Each of a camera head's two axes is turned by a small stepper motor through a worm and wheel. Design the worm.

Along the worm's axis, z = 0 is the wheel's middle plane.
1. The wheel is bronze, module 1, with 40 right-hand teeth, a 20 degree pressure angle and an outside diameter of 42. The axes are 26 mm apart.
2. One turn of the motor moves the wheel by one tooth, and the cameras must not turn the motor back.
3. The motor's shaft is 5 mm and ends at z = −9. The plate that holds the motor ends at z = −22.
4. A ball bearing, 5 × 16 × 5, carries the far end from z = 17 to 22.
5. The motor gives 0.16 N m. If someone forces the head, the wheel slips at 5 N m.

The head is sealed and greased. Yearly quantity: 400.

One tooth a turn means a single start. The centre distance leaves a pitch diameter of 12, so the lead angle is atan(1/12) = 4.8 degrees, shallow enough to hold the cameras in greased bronze.

I turn the worm from 303 stainless, which cuts cleanly and runs well against bronze. Worm, hub and bearing journal are one piece, so they share one axis. The hub has a reamed 5 mm bore, 2 mm deeper than the shaft reaches, and an M3 set screw. The far end steps down to a 4.97 mm journal, and its 8 mm shoulder rests on the bearing's inner ring.

A forced head pushes along the worm with 5/0.02 = 250 N, which that shoulder takes in one direction. In the other, the journal would slide out of the ring and push on the motor, so it is bonded in with retaining compound: 250 N over π × 5 × 5 = 79 mm² is 3.2 N/mm², and such a compound holds 10 or more.

The thread is full over 13 mm; the wheel's tips cross its pitch line within ±6.4. Both ends are chamfered to below the root, so the thread runs out without a feather edge.

The part in CadQuery (millimetres):

```python
"""Worm. One right-hand start."""

import math
import cadquery as cq

MODULE = 1
WORM_D = 12
BACKLASH = 0.05
WORM_LEAD = math.pi * MODULE
WORM = [(2.5, -21.5), (7, -21.5), (7, -13), (4.5, -13), (4.5, -9), (7, -6.5), (7, 6.5), (4, 9.5), (4, 17), (2.485, 17), (2.485, 23), (0, 23), (0, -7), (2.5, -7)]  # both ends of the thread are chamfered to below its root


def edged(profile, size=0.4):
    """A turned profile (radius, z) with a lead-in chamfer on each square outside corner."""
    out = []
    for a, b, c in zip(profile[-1:] + profile, profile, profile[1:] + profile[:1]):
        u, v = cq.Vector(*b) - cq.Vector(*a), cq.Vector(*c) - cq.Vector(*b)
        if b[0] > 0 and u.cross(v).z > 0 and abs(u.dot(v)) < 1e-6 and min(u.Length, v.Length) > 3 * size:
            out += [(p.x, p.y) for p in (cq.Vector(*b) - u.normalized() * size, cq.Vector(*b) + v.normalized() * size)]
        else:
            out.append(b)
    return out


WORM_SCREW_Z = -17
GROOVE_TIP = WORM_LEAD / 2 + BACKLASH / 2 - 2 * 1.25 * MODULE * math.tan(math.radians(20))

root, top = WORM_D / 2 - 1.25 * MODULE, WORM_D / 2 + MODULE + 0.2
mouth = GROOVE_TIP / 2 + (top - root) * math.tan(math.radians(20))
turn = (
    cq.Workplane("XZ")
    .polyline([(root, -GROOVE_TIP / 2), (top, -mouth), (top, mouth), (root, GROOVE_TIP / 2)])
    .close()
    .sweep(cq.Wire.makeHelix(WORM_LEAD, WORM_LEAD, WORM_D / 2), isFrenet=True)
)

part = cq.Workplane("XZ").polyline(edged(WORM)).close().revolve(360, (0, 0, 0), (0, 1, 0))
for k in range(-3, 4):
    part = part.cut(turn.translate((0, 0, k * WORM_LEAD)))

screw_hole = cq.Workplane("YZ", origin=(7, 0, WORM_SCREW_Z)).circle(3 / 2).extrude(-5.5)
result = part.cut(screw_hole)
```
